Laboratories add tools to a robot arm, and their leads need a place to be tied along its joint modules. Depths count from the module's output face. The square body, 54 mm across, begins 32 mm behind that face; in front of it the module is round, Ø53. A row of M3 threads, 6.3 mm deep, lies 4.5 mm from the body's edge at depths of 57, 69 and 81 mm. A yoke swings round the module and leaves a radius of 46 mm free about the axis. The pull is that of a lead tugged by hand. With two to an arm, 40 are made a year.

A cable tie needs a free way behind whatever it holds, and the module's flat side offers none. The guide is therefore a bar that reaches past the front of the square body. It is 64 × 12 × 3 mm, milled from flat 6061-T6 bar and anodised.

It starts at a depth of 23 mm, so 9 mm of it stand free in front of the body. A slot of 24 × 4.4 mm begins 4 mm from that end. Its first 5 mm are open behind, so a tie goes through there and round the end.

Two M3 × 8 button screws at depths of 57 and 81 mm hold the bar, with 5 mm of thread each. Its outer corner lies 41.4 mm from the axis, which leaves the yoke 4.6 mm.

The part in CadQuery (millimetres):

```python
"""Cable guide. A slotted bar that the leads of a tool can be tied to.

x = 0 is its front end, 23 behind the module's output face, and x runs toward the module's rear; z = 0 lies on the module's side.
"""

import cadquery as cq

CLEARANCE = {2: 2.3, 2.5: 2.8, 3: 3.4, 5: 5.5, 6: 6.6}
FIRST_HOLE = 57  # depth of the first tapped side hole
HOLE_PITCH = 12  # side rows, and the edge screws of the yokes
COVER_H = 11
LENGTH = 108
COVER_Z = LENGTH - COVER_H
SIDE_HOLES = list(range(FIRST_HOLE, COVER_Z - 7, HOLE_PITCH))
GUIDE, GUIDE_FROM, GUIDE_SLOT = (64, 12, 3), 23, (24, 4.4)


def guide_screws():
    return [(z - GUIDE_FROM, 0) for z in (SIDE_HOLES[0], SIDE_HOLES[-1])]


guide = (
    cq.Workplane("XY")
    .box(*GUIDE, centered=(False, True, False))
    .edges("|Z")
    .fillet(1)
    .faces(">Z")
    .workplane(origin=(0, 0, GUIDE[2]))
    .pushPoints([(GUIDE_SLOT[0] / 2 + 4, 0)])
    .slot2D(*GUIDE_SLOT)
    .cutThruAll()
    .faces(">Z")
    .workplane(origin=(0, 0, GUIDE[2]))
    .pushPoints(guide_screws())
    .hole(CLEARANCE[3])
)

result = guide
```
